- Joins the foot of an upright truss plate to the deck of an underwater vehicle, above a corner post.
- Datum: the line where the planes of the truss's outer face and the deck's top face meet. The truss itself ends 8 mm above the deck.
- Deck side: an M5 screw, head 9.5 mm, goes down into the post 24 mm out from the truss.
- Truss side: an M3 screw, head 5.7 mm, goes into a pillar behind the truss, 13 mm above the deck.
- Both screws lie in one plane square to the truss. A side plate stands 10 mm from that plane.
- Load: 40 N square to the truss at the M3 screw, its share of a 5 g knock.
- Wet use, fresh and brackish.
- 80 a year.

Two faces at right angles with one screw in each call for a piece of angle. I saw it from 35 × 20 × 3 mm 6063-T6 section and drill two holes, so nothing has to be bent.

The long leg lies on the deck. It leaves 11 mm beyond the M5 screw's axis, and the head sits well clear of the upright leg. The short leg leaves 7 mm above the M3 screw.

A width of 14 mm covers the 9.5 mm head and stays 3 mm short of the side plate.

The M3 screw pulls 10 mm above the foot's upper face, so 40 N bends the upright with 400 N·mm. On 14 × 3² / 6 = 21 mm³ that is 19 MPa, far below yield. The holes are 5.5 and 3.4 mm, which lets the truss settle before the screws are tightened.

CAD program (CadQuery, mm):

```python
"""Truss bracket. x points out from the truss and y up from the deck; the datum line is the z axis, with the screws at z = 0. Y and Z in the constants' names are the vehicle's: along it and up."""

import cadquery as cq

M3_CLEAR = 3.4
M5_CLEAR = 5.5
T = 3  # all frame plates
DECK_Z = 210
DECK_TOP = DECK_Z + T
POST_Y = 180
BULKHEAD_Y = 125
BULKHEAD_FACE = BULKHEAD_Y + T
STANDOFF_L = 25
TRUSS_Y = BULKHEAD_FACE + STANDOFF_L  # inner face
TRUSS_FOOT_Z = 226
TRUSS_BRACKET = (35, 20, 14)  # legs and width


def angle_section(first, second, length):
    return (
        cq.Workplane("XY")
        .polyline([(0, 0), (first, 0), (first, T), (T, T), (T, second), (0, second)])
        .close()
        .extrude(length / 2, both=True)
    )


bracket = (
    angle_section(*TRUSS_BRACKET)
    .copyWorkplane(cq.Workplane("ZX", origin=(POST_Y - TRUSS_Y - T, T, 0)))
    .hole(M5_CLEAR, T)
    .copyWorkplane(cq.Workplane("YZ", origin=(T, TRUSS_FOOT_Z - DECK_TOP, 0)))
    .hole(M3_CLEAR, T)
)

result = bracket
```
